- Body of a gas actuator that hangs under a valve manifold. It guides the piston and clamps the diaphragm's rim. 600 a year, four in a row at 36 mm pitch.
- Datum: the manifold's face; plus is down. The face has a recess 21 mm wide and 2.8 deep, and four M3 threads on a 29 mm circle, at 45° to the row.
- Diaphragm, on the recess's floor: sheet 0.8 thick, to be squeezed to 0.7; rim bead 2 high, to 1.6. Its fold, up to 15.8 mm across, stays free.
- Piston for an 18 mm bore, 10 mm stem: rests at 15, must stop at 13.
- Return spring: 14 mm across, from 4 to the piston; 33 N shut, 45 N open.
- Cap at 26, with an 18 × 1.5 O-ring and a drain hole 13.8 mm off axis, along the row.
- Pilot gas: 4.8 bar. If the diaphragm tears, developer at 2 bar must run straight down into a pan.

The main bores share one axis, so this is a turned part. Acetal stands leaked developer without a coating. At 35 mm diameter, neighbours stay 1 mm apart.

The upper face rests on the manifold, so the stepped spigot squeezes the rubber to a fixed thickness: 0.7 mm at the sheet, 1.6 mm at the bead. Inside it, a 16 mm recess leaves the fold free.

The 18 mm bore narrows to 15 mm at 13 mm, and this ledge stops the piston. Gas pushes with 254 × 0.48 = 122 N and the spring takes 45, so at most 77 N reach the ledge's 78 mm²: about 1 MPa. The 15 mm room above it holds the spring, and an 11 mm opening passes the stem.

A 1 mm hole vents the spring's room. A leak at 2 bar would leave it at up to 20 m/s, so it enters a 2.7 mm way, seven times the area, and runs down through the cap. The hole's outer end is tapped M3 for a plug.

The model, in CadQuery:

```python
"""Valve cylinder. Its spigot clamps the diaphragm's rim. The weep hole vents the spring's room, and leads what a torn diaphragm lets by straight down into the pan."""

import cadquery as cq

CLEAR = {2.5: 2.9, 3: 3.4, 4: 4.5, 5: 5.5, 6: 6.6, 8: 8.4}
PIPE_D = 9.73
PIPE_PITCH = 0.907
THREADS = {2: (0.4, 1.6), 2.5: (0.45, 2.05), 3: (0.5, 2.5), 4: (0.7, 3.3), 5: (0.8, 4.2), 6: (1, 5), 8: (1, 7), PIPE_D: (PIPE_PITCH, 8.8), 64: (1.5, 62.5)}  # pitch, core
DIAPHRAGM_D = 21
DIAPHRAGM_GAP = 0.7
DIAPHRAGM_Z = -2.8
BEAD_GAP = 1.6
BEAD_GROOVE_DS = (8.6, 17.6)
CLAMP_Z = DIAPHRAGM_Z + DIAPHRAGM_GAP
CHAMBER_D = 16
VALVE_D = 35
VALVE_H = 26
VALVE_FLOOR_Z = 4
VALVE_BOLT_R = 14.5
WEEP_D, WEEP_Z, WEEP_WAY_D, WEEP_R = 1, 11.5, 2.7, 13.8  # at 2 bar the hole passes 0.6 L/min, which leave the wider way at 2 m/s
PISTON_D = 18
PISTON_Z = 15
STEM_D = 10
CAP_GROOVE = (21.8, 1.2)
VALVE_STROKE = 2
PISTON_SPRING = {"wire": 1.4, "outer": 14, "active_coils": 3, "free_length": 17, "fitted_length": PISTON_Z - VALVE_FLOOR_Z}  # 33 N, against 9 N of drag from the O-ring on the piston


def turned(*corners):
    """A solid turned about z, its half section through corners (diameter, z)."""
    return cq.Workplane("XZ").polyline([(d / 2, z) for d, z in corners]).close().revolve(360, (0, 0, 0), (0, 1, 0))


def core_depth(d, depth):
    """A core hole runs on under the tap's tip."""
    return depth + round(1.6 * THREADS[d][0], 1)


TOP = cq.Workplane("XY", origin=(0, 0, VALVE_H))
WEEP = cq.Workplane("YZ", origin=(VALVE_D / 2, 0, WEEP_Z))

spigot, opening, room, stop = DIAPHRAGM_D - 0.1, STEM_D + 1, PISTON_SPRING["outer"] + 1, PISTON_Z - VALVE_STROKE
recess, ledge, bead = CAP_GROOVE[0], VALVE_H - CAP_GROOVE[1], DIAPHRAGM_Z + BEAD_GAP
cylinder = turned((CHAMBER_D, CLAMP_Z), (BEAD_GROOVE_DS[1], CLAMP_Z), (BEAD_GROOVE_DS[1], bead), (spigot, bead), (spigot, 0), (VALVE_D, 0), (VALVE_D, VALVE_H),
                  (recess, VALVE_H), (recess, ledge), (PISTON_D + 0.6, ledge), (PISTON_D, ledge - 0.8), (PISTON_D, stop), (room, stop),
                  (room, VALVE_FLOOR_Z), (opening, VALVE_FLOOR_Z), (opening, 0), (CHAMBER_D, 0))
cylinder = cylinder.faces("<Z").edges(cq.selectors.RadiusNthSelector(0)).fillet(0.5)
cylinder = cylinder.copyWorkplane(TOP).polarArray(VALVE_BOLT_R, 45, 360, 4).hole(CLEAR[3])
cylinder = cylinder.copyWorkplane(TOP).pushPoints([(WEEP_R, 0)]).hole(WEEP_WAY_D, VALVE_H - WEEP_Z + 2)

plug_depth = VALVE_D / 2 - WEEP_R
cylinder = cylinder.copyWorkplane(WEEP).pushPoints([(0, 0)]).cboreHole(THREADS[3][1], 3, plug_depth, core_depth(3, plug_depth))  # plugged
cylinder = cylinder.copyWorkplane(WEEP).pushPoints([(0, 0)]).hole(WEEP_D, VALVE_D / 3)

result = cylinder
```
